A robot arm stands on a post that slides up and down inside this fixed outer column. The column stands on a flat steel plate, whose top is the datum.

- The post is a rectangular tube, 60 × 70 mm outside with 4.5 mm corners. Its foot is 106 mm above the plate in the middle setting.
- The post moves 64 mm up or down from there, in 32 mm steps, only during installation.
- The post's 70 mm side runs front to back. Its front has M6 threads on the column's centre line, at 126, 158, 190, 222, 254, 286 and 318 mm in the middle setting. Two screws hold it, and a clamping lever between them helps with setting.
- No play may remain once it is set.
- Bending at the foot: up to 270 N m in an emergency stop.
- The head above comes down to 397 mm.
- An 8 mm cable runs inside. Indoor use.
- 120 a year.

The post needs a close guide, but drawn tube isn't accurate enough to slide without play. I take a 70 × 80 × 4 mm tube in S235, which is 62 × 72 inside and leaves 2 mm each way. That isn't a stock size, so it is made of two angles, folded from 4 mm sheet and welded together at the front left and rear right corners, where the post's round corners clear the weld roots. The two folds get a radius of 4 mm inside instead of the drawn 2 mm, which the post clears too. The play is taken up in one corner: the front screws pull the post forward, and four M4 set screws in the right wall push it to the left.

The front has 6.6 mm holes at 190, 222 and 254 mm, which meet a thread in every setting. The lower set screws sit at 185 mm, because the post's foot rises to 170. The upper ones are at 315, just below the column's top at 330 mm. At the highest setting 160 mm of the post is still inside.

At 270 N m the tube bends with only about 12 MPa at the set screws' holes. The post's sideways push counts for more: its contacts are at least 145 mm apart in height, so a set screw takes up to 270 / 0.145 / 2 = 0.9 kN, which a thread through the 4 mm wall holds. Once its angles are joined, the tube is drilled, tapped, welded to the plate and powder-coated. A few 3 and 4 mm holes mark the front and left faces.

CAD program (CadQuery, mm):

```python
"""Column. It stands on z = 0, the plate's top; the constants give heights from the floor, 110 mm lower."""

import cadquery as cq

PLATE_TOP = 110
COLUMN = (70, 80, 4)
COLUMN_TOP = 440
RAM_FOOT = 216
RAM_KNOB = 332
RAM_STEP = 32
RAM_SCREWS = (RAM_KNOB - RAM_STEP, RAM_KNOB + RAM_STEP)
RAM_JACKS = [(y, z) for y in (-20, 20) for z in (RAM_FOOT + 2 * RAM_STEP + 15, COLUMN_TOP - 15)]
COLUMN_MARKS = 234  # the lowest of the small holes in the column's faces
CLEAR = 6.6  # M6

length = COLUMN_TOP - PLATE_TOP
w, h, wall = COLUMN

bore = (
    cq.Workplane("XY")
    .rect(w - 2 * wall, h - 2 * wall)
    .extrude(length)
    .edges("|Z")
    .fillet(0.5 * wall)
)
tube = (
    cq.Workplane("XY")
    .rect(w, h)
    .extrude(length)
    .edges("|Z")
    .fillet(1.5 * wall)
    .cut(bore)
)

front = cq.Workplane("XZ", origin=(0, -h / 2, 0))
left = cq.Workplane("ZY", origin=(-w / 2, 0, 0))
right = cq.Workplane("YZ", origin=(w / 2, 0, 0))

tube = (
    tube.copyWorkplane(front)
    .pushPoints([(0, z - PLATE_TOP) for z in (*RAM_SCREWS, RAM_KNOB)])
    .hole(CLEAR, 2 * wall)
)
tube = (
    tube.copyWorkplane(front)
    .pushPoints([(x, COLUMN_MARKS - PLATE_TOP) for x in (-25, 25)])
    .hole(4, 2 * wall)
)
tube = (
    tube.copyWorkplane(left)
    .pushPoints([(z - PLATE_TOP, -14) for z in (COLUMN_MARKS, *RAM_SCREWS)])
    .hole(3, 2 * wall)
)
# for the set screws that take up the inner tube's side play
tube = (
    tube.copyWorkplane(right)
    .pushPoints([(y, z - PLATE_TOP) for y, z in RAM_JACKS])
    .hole(4, 2 * wall)
)

result = tube
```
